- Needed: three a year, as the lower body of a rover's tail section. Datum: axle centre, z up; tail face at y = -86, spine face at y = 124.
- Tail: a camera at x = 0 and lamps at x = ±89.5, all at z = -4, look out through a polycarbonate pane, 276 x 44 x 2, centred at z = -4. Its frame has openings 77, 82 and 77 wide and 35 high, and M4 screws at x = ±46 and ±133, z = 6 and -17. Expect 30 K of warming and rain.
- Spine: M6 clamp screws at x = ±46, z = -2.25; M16 x 1 sockets at x = ±67, z = 2; M12 x 1 breather at x = 112, z = 0.
- Drives: 46 noses through both sides, seated at x = ±181, four M4 at radius 28.
- Lid from z = 16.5, rising to radius 26 over the drives.
- A 6 kg payload's plate seats at z = -24.
- Falls of 1.5 m.

The tail wall decides this piece. It needs wide openings, yet must hold eight frame screws and stay tight.

I mill it from 6061 plate, with the wall 3.6 mm thick and bosses 16 mm deep at the screws. Three windows, 31 mm high, leave posts 10 mm wide between them, and the inner screws go into these. Round each window runs a rebate 1.5 wide and 1.2 deep for silicone. Over 276 mm and 30 K the pane grows about 0.35 mm more than the aluminium (276 x 42e-6 x 30), and a thin film would tear.

The spine wall is 5.5 mm thick for its threads, and the sides are 14 mm at the drives. The payload rests on a shelf and a cross rib at z = -24, while the floor between them is milled down to 1.6 mm. The seam rises over each drive so that its bore stays in one piece.

The model, in build123d:

```python
"""Rear housing."""

import math
from functools import cache
from build123d import *

HALF_WIDTH, HALF_HEIGHT, CORNER = 195, 36, 52.5
MIDDLE_END, INNER_END, OUTER_END = 105, 124, 86
ENDS = {"front": (-OUTER_END, INNER_END), "middle": (-MIDDLE_END, MIDDLE_END), "rear": (-OUTER_END, INNER_END)}
SEAM = 16.5
BOTTOM_BEVEL = 12
PAD_HALF = 32
BOTTOM_PAD = -31.5
WALL, THICK_WALL, SKIN = 3.6, 5.5, 1.6
PILLOW, PILLOW_HALF = 14, 43  # the thick wall that carries a drive
BOSSES, BOSS_DEPTH = ((40, 52), (129, HALF_WIDTH - CORNER)), 16  # round the lid and clamp screws
STEPS = ((WALL, WALL, CORNER - WALL), (PILLOW, 7, 42), (PILLOW, BOSS_DEPTH, 33))
FLOORS = (-24, -27.5, SKIN - HALF_HEIGHT)
POCKET_R, RIB, ISLAND_D = 6.8, 3, 8
DRIVE_X = HALF_WIDTH - PILLOW
LID_SCREW_X = (-133, -46, 46, 133)
LID_SCREW_INSET = 11
SIDE_SCREW = (186.5, 38)
LID_TAP, SIDE_TAP = 7.6, 10.5
GROOVE_W = 2
GROOVE_DEPTH = 1.15
HUMP_R = 26
HUMP_RAMP = 30
HUMP_FOOT = 8
LID_PLAY = 0.5  # between the lid and each drive's flange
SHELF_Y, SHELF_W, FLOOR_TAP = 56, 8, 6.5
END_RIB_X, END_RIB_Y, LID_RIB_X, LID_RIB_Y = 46, -38, 86, 4
SOCKET_X, SOCKET_Z, SOCKET_THREAD = 67, 2, (16, 1)
SERVICE_X = 112
SERVICE_THREAD = (12, 1)
CLEAR = {2: 2.4, 2.5: 2.9, 3: 3.4, 4: 4.5, 5: 5.5, 6: 6.6, 8: 9}
PITCHES = {2: 0.4, 2.5: 0.45, 3: 0.5, 4: 0.7, 5: 0.8, 6: 1, 8: 1.25}
CLAMP_JAW = 4.5
CLAMP_TAP = 11.5
SOCKET_STUB = 9
NOSE_D = 46
LEAD_IN = 0.6
WALL_SCREW_R, WALL_SCREW_ANGLES, WALL_CBORE = 28, (22.5, 157.5, 247.5, 292.5), (7.5, 5)
POD_Z = -2.5
POD_SIDE = (63, 13)
POD_CABLE = (-77, 13.5)  # x and diameter of the hole in the nose, which a USB-C plug passes
FRAME_Z = -4
WINDOWS = ((-89.5, 77), (0, 82), (89.5, 77))
WINDOW_R = 5
FRAME_SCREW_Z = (6, -17)
WALL_WINDOW_H = 31
FRAME_TAP = 6.8
PANE_BED_W, PANE_BED_DEPTH = 1.5, 1.2  # a rebate round each window keeps the pane's silicone thick enough to follow it
BRACKET_SCREW_X = 110
GUARD_Y = -40
GUARD_SCREWS = ((-41, GUARD_Y), (41, GUARD_Y), (0, 0))
CLEAT_AT = (30, 12)
CLEAT_SCREW = 4
PAYLOAD_SCREW_X = 70
SIDE_RUN = -86
SERVO_X = 128
SERVO_EARS = 60
COMPUTER_EARS = 66
STRIP_EARS = 72
STRIP_Y = 83.5
RESISTOR_BASE = (38, 25.4, 2)
RESISTOR_EARS = 30
RESISTOR_X = -158
RESISTOR_TAP = 7.5
BATTERY = (152, 130, 43)
BAY_PLAY = 1
BAY_FLOOR = 3.5 - HALF_HEIGHT
DRIVE_WAY = 44  # the gap in each side of the bay, through which a drive goes in
DECK_POST = (86, SHELF_Y)
TOP = (Align.CENTER, Align.CENTER, Align.MAX)
SIDES = (1, -1)


def polar(r, angles):
    return [(r * math.cos(math.radians(a)), r * math.sin(math.radians(a))) for a in angles]


def ears(span, x=0, y=0):
    return [(x + s * span / 2, y) for s in SIDES]


WALL_SCREWS = polar(WALL_SCREW_R, WALL_SCREW_ANGLES)
POD_SCREWS = [(s * POD_SIDE[0], t * POD_SIDE[1]) for s in SIDES for t in SIDES]
FRAME_SCREWS = [(x, z) for x in LID_SCREW_X for z in FRAME_SCREW_Z]
SIDE_SCREWS = [(s * SIDE_SCREW[0], t * SIDE_SCREW[1]) for s in SIDES for t in SIDES]
PAYLOAD_SCREWS = [(s * PAYLOAD_SCREW_X, y) for s in (1, 0, -1) for y in (END_RIB_Y, SHELF_Y)]
SIDE_CLIPS = [(SIDE_RUN, y) for y in (END_RIB_Y, SHELF_Y)]
CLAMP_SCREWS = [(s * sum(BOSSES[0]) / 2, -CLAMP_JAW / 2) for s in SIDES]
BREATHER_X = {"front": SERVICE_X, "middle": -SERVICE_X, "rear": -SERVICE_X}  # along a spine wall
BRACKET_SCREWS = [(s * BRACKET_SCREW_X, END_RIB_Y) for s in SIDES]
DECK_POSTS = [(s * DECK_POST[0], t * DECK_POST[1]) for s in SIDES for t in SIDES]
RESISTOR_SCREWS = ears(RESISTOR_EARS, RESISTOR_X, SHELF_Y)
BAY = tuple(size + 2 * BAY_PLAY for size in BATTERY[:2])


def drill(plane, points, d, depth):
    """Holes into a plane, as a solid to subtract."""
    with BuildPart() as holes:
        with Locations(plane), Locations(*points):
            Cylinder(d / 2, depth, align=TOP)
    return holes.part


def tap(plane, points, d, depth):
    """Blind tapped holes: the thread, then two pitches of core hole and the drill's point."""
    core = (d - PITCHES[d]) / 2
    floor = depth + 2 * PITCHES[d]
    with BuildPart(mode=Mode.PRIVATE) as hole:
        revolve(section_of([(0, 0), (d, 0), (d, -depth), (2 * core, -depth), (2 * core, -floor), (0, -floor - 0.6 * core)]), Axis.Z)
    return [plane.location * Pos(*p) * hole.part for p in points]


def section_of(corners):
    """Half the section of a turned piece, from corners (diameter, z)."""
    with BuildSketch(Plane.XZ) as half:
        Polygon(*[(d / 2, z) for d, z in corners], align=None)
    return half.sketch


def plan(module, inset=0):
    y0, y1 = ENDS[module]
    with BuildSketch() as outline:
        with Locations((0, (y0 + y1) / 2)):
            RectangleRounded(2 * (HALF_WIDTH - inset), y1 - y0 - 2 * inset, CORNER - inset)
    return outline.sketch


def lid_screws(module):
    y0, y1 = ENDS[module]
    return [(x, y) for y in (y0 + LID_SCREW_INSET, y1 - LID_SCREW_INSET) for x in LID_SCREW_X]


def spine_walls(module):
    """The end walls that carry a clamp, each as a plane that looks outward."""
    y0, y1 = ENDS[module]
    return [end_wall(y) for y in ((y0, y1) if module == "middle" else (y1,))]


def end_wall(y):
    return Plane((0, y, 0), x_dir=(-math.copysign(1, y), 0, 0), z_dir=(0, y, 0))


def side_wall(side, x=HALF_WIDTH):
    return Plane((side * x, 0, 0), x_dir=(0, side, 0), z_dir=(side, 0, 0))


def service_holes(module):
    """The breather's hole, and in the middle module the charge socket's."""
    return [(SERVICE_X, 0)] * (module == "middle") + [(BREATHER_X[module], 0)]


def floor_screws(module):
    servos = [p for s in SIDES for p in ears(SERVO_EARS, s * SERVO_X, -SHELF_Y if module == "middle" else SHELF_Y)]
    if module == "middle":
        return servos + ears(COMPUTER_EARS, SERVO_X, SHELF_Y) + ears(STRIP_EARS, 0, STRIP_Y) + ears(STRIP_EARS, 0, -STRIP_Y) + DECK_POSTS
    return servos + PAYLOAD_SCREWS + SIDE_CLIPS + BRACKET_SCREWS * (module == "rear")


def floor_bars(module, level):
    """Shelves, and at the deepest level ribs too: middle x, middle y, length in x, length in y."""
    across, along = 2 * HALF_WIDTH, 4 * MIDDLE_END
    if module == "middle":
        pad_end = RESISTOR_X + RESISTOR_BASE[0] / 2 + RIB
        shelves = [(0, 0, BAY[0] + 2 * RIB, BAY[1] + 2 * RIB), *[(0, t * SHELF_Y, across, SHELF_W) for t in SIDES],
                   *[(x, 0, ISLAND_D, along) for x, _ in ears(STRIP_EARS)], ((pad_end - HALF_WIDTH) / 2, SHELF_Y, pad_end + HALF_WIDTH, RESISTOR_BASE[1] + 1)]
        ribs = [(x, 0, RIB, along) for x, _ in ears(BAY[0] + RIB)]
    else:
        shelves = [(0, SHELF_Y, across, SHELF_W), (0, END_RIB_Y, across, RIB)]
        ribs = [(s * END_RIB_X, 0, RIB, along) for s in SIDES]
    return ([], shelves, shelves + ribs)[level]


def lid_bars(module, level):
    ribs = [*[(s * LID_RIB_X, 0, RIB, 4 * MIDDLE_END) for s in SIDES], (0, LID_RIB_Y, 2 * LID_RIB_X, RIB)]
    if module == "rear":
        ribs.append((*CLEAT_AT, ISLAND_D, 2 * CLEAT_SCREW + ISLAND_D))
    return ribs if level == 2 else []


def rib_islands(module):
    """The screws on an end module's outer rib share three islands: middle x and length."""
    xs = [x for x, y in floor_screws(module) if y == END_RIB_Y]
    groups = [[x for x in xs if x < 0], [0], [x for x in xs if x > 0]] if xs else []
    return [((min(group) + max(group)) / 2, max(group) - min(group) + ISLAND_D) for group in groups]


@cache
def room(module, level, lid=False):
    """One step of the pocket in a housing or lid, with a radius for the cutter in every corner."""
    y0, y1 = ENDS[module]
    side, end, corner = STEPS[level]
    pillow = PILLOW - LID_PLAY * lid
    bars = list((lid_bars if lid else floor_bars)(module, level))
    bars += [(s * HALF_WIDTH, 0, 2 * pillow, 2 * (PILLOW_HALF - 2 * LID_PLAY * lid)) for s in SIDES]
    bars += [(s * (x0 + x1) / 2, y, x1 - x0, 2 * BOSS_DEPTH) for x0, x1 in BOSSES for s in SIDES for y in (y0, y1)]
    if lid:
        islands = [(x, y, ISLAND_D) for x, y in GUARD_SCREWS if module == "rear" and level == 2]
    else:
        bars += [(0, y, 2 * LID_SCREW_X[-1], 2 * THICK_WALL) for y in ((y1,) if module == "rear" else (y0, y1))]
        islands = [(x, END_RIB_Y, length) for x, length in rib_islands(module) if level]
    with BuildSketch() as free:
        with Locations((0, (y0 + y1) / 2)):
            RectangleRounded(2 * (HALF_WIDTH - min(side, pillow)), y1 - y0 - 2 * end, corner)
        for x, y, length, width in bars:
            with Locations((x, y)):
                Rectangle(length, width, mode=Mode.SUBTRACT)
        for x, y, length in islands:
            with Locations((x, y)):
                SlotOverall(length, ISLAND_D, mode=Mode.SUBTRACT)
    return Sketch([bay.fillet_2d(POCKET_R, [v for v in bay.vertices() if is_corner(bay, v)]) for bay in free.faces()])


def battery_bay(inset=0):
    with BuildSketch() as bay:
        RectangleRounded(BAY[0] - 2 * inset, BAY[1] - 2 * inset, POCKET_R)
    return bay.sketch


def drive_way():
    with BuildSketch() as gap:
        RectangleRounded(BAY[0] + 2 * (RIB + POCKET_R + 1), DRIVE_WAY, POCKET_R)
    return gap.sketch


def is_corner(bay, vertex):
    """True where a bay's rim has a corner that a round cutter can't reach."""
    at = Vector(vertex)
    ways = [e % 0 if (e @ 0 - at).length < 1e-5 else -(e % 1) for e in bay.edges() if min((e @ 0 - at).length, (e @ 1 - at).length) < 1e-5]
    return len(ways) == 2 and (ways[0] + ways[1]).length > 0.05 and bay.is_inside(at + (ways[0] + ways[1]) * 0.2)


def hump(rise=0, play=0):
    """What lies under the seam at a drive, seen along the axle. rise lifts its whole top, and play only the arc and ramps."""
    ramp, base, seam, radius = math.radians(HUMP_RAMP), SEAM - 2 * GROOVE_DEPTH, SEAM + rise, HUMP_R + rise + play
    apex = radius / math.cos(ramp)
    foot = (apex - seam) / math.tan(ramp)
    with BuildSketch() as outline:
        Polygon((-PAD_HALF, base), (PAD_HALF, base), (PAD_HALF, seam), (foot, seam), (0, apex), (-foot, seam), (-PAD_HALF, seam), align=None)
        fillet(outline.vertices().filter_by(lambda v: abs(abs(v.X) - foot) < 0.01), HUMP_FOOT - rise)
        fillet(outline.vertices().sort_by(Axis.Y)[-1], radius)
    return outline.sketch


def drive_pad(foot, top):
    """The section of the pad that interrupts a bevel, in y and z."""
    narrow = PAD_HALF - abs(top - foot)
    with BuildSketch(Plane.YZ) as pad:
        Polygon((-PAD_HALF, foot), (PAD_HALF, foot), (narrow, top), (-narrow, top), align=None)
    return pad.sketch


def window_row(height, z, margin=0):
    with BuildSketch() as row:
        for x, width in WINDOWS:
            with Locations((x, z)):
                RectangleRounded(width + 2 * margin, height + 2 * margin, WINDOW_R + margin)
    return row.sketch


def drive_bore():
    """With a lead-in at the inner end, where the drive and its O-ring enter."""
    with BuildPart() as bore:
        revolve(section_of([(0, 0), (NOSE_D, 0), (NOSE_D, LEAD_IN - PILLOW), (NOSE_D + 2 * LEAD_IN, -PILLOW), (0, -PILLOW)]), Axis.Z)
    return bore.part


module = "rear"

floor, land = Plane.XY.offset(FLOORS[0]), (WALL - GROOVE_W) / 2
with BuildPart() as tub:
    extrude(Pos(Z=SEAM) * plan(module), -SEAM - HALF_HEIGHT)
    chamfer(tub.edges().group_by(Axis.Z)[0], BOTTOM_BEVEL)
    for s in SIDES:
        extrude(Pos(X=s * DRIVE_X) * drive_pad(BOTTOM_BEVEL - HALF_HEIGHT, BOTTOM_PAD), PILLOW, dir=(s, 0, 0))
    for level, z in enumerate(FLOORS):
        extrude(Pos(Z=z) * room(module, level), SEAM - z, dir=(0, 0, 1), mode=Mode.SUBTRACT)
    if module == "middle":
        for sketch in (battery_bay(), drive_way()):
            extrude(Pos(Z=BAY_FLOOR) * sketch, SEAM - BAY_FLOOR, mode=Mode.SUBTRACT)
    with BuildSketch(Plane.XY.offset(SEAM)):
        add(plan(module, land))
        add(plan(module, land + GROOVE_W), mode=Mode.SUBTRACT)
    extrude(amount=-GROOVE_DEPTH, mode=Mode.SUBTRACT)
    for s in SIDES:
        extrude(side_wall(s) * hump(), PILLOW, dir=(-s, 0, 0))
        extrude(side_wall(s, HALF_WIDTH - land) * (hump() - hump(-GROOVE_DEPTH)), GROOVE_W, dir=(-s, 0, 0), mode=Mode.SUBTRACT)
    holes = [*tap(Plane.XY.offset(SEAM), lid_screws(module), 4, LID_TAP), *tap(Plane.XY.offset(SEAM), SIDE_SCREWS, 4, SIDE_TAP),
             *tap(floor, floor_screws(module), 3, FLOOR_TAP)]
    for wall in map(side_wall, SIDES):
        holes += [wall.location * drive_bore(), drill(wall, WALL_SCREWS, CLEAR[4], PILLOW), drill(wall, WALL_SCREWS, *WALL_CBORE)]
    for wall in spine_walls(module):
        holes += [*tap(wall, CLAMP_SCREWS, 6, CLAMP_TAP), drill(wall, [(s * SOCKET_X, SOCKET_Z) for s in SIDES], SOCKET_THREAD[0], SOCKET_STUB)]
    holes += [drill(end_wall(ENDS[module][1]), service_holes(module), SERVICE_THREAD[0], THICK_WALL)]
    outer = end_wall(ENDS[module][0])
    if module == "front":
        holes += [drill(outer, [(x, y + POD_Z) for x, y in POD_SCREWS], 3, THICK_WALL), drill(outer, [(POD_CABLE[0], POD_Z)], POD_CABLE[1], THICK_WALL)]
    elif module == "middle":
        holes += tap(floor, RESISTOR_SCREWS, 4, RESISTOR_TAP)
    else:
        holes += tap(outer, FRAME_SCREWS, 4, FRAME_TAP)
        extrude(outer * window_row(WALL_WINDOW_H, FRAME_Z), -BOSS_DEPTH, mode=Mode.SUBTRACT)
        extrude(outer * window_row(WALL_WINDOW_H, FRAME_Z, PANE_BED_W), -PANE_BED_DEPTH, mode=Mode.SUBTRACT)
    add(holes, mode=Mode.SUBTRACT)

result = tub.part
```
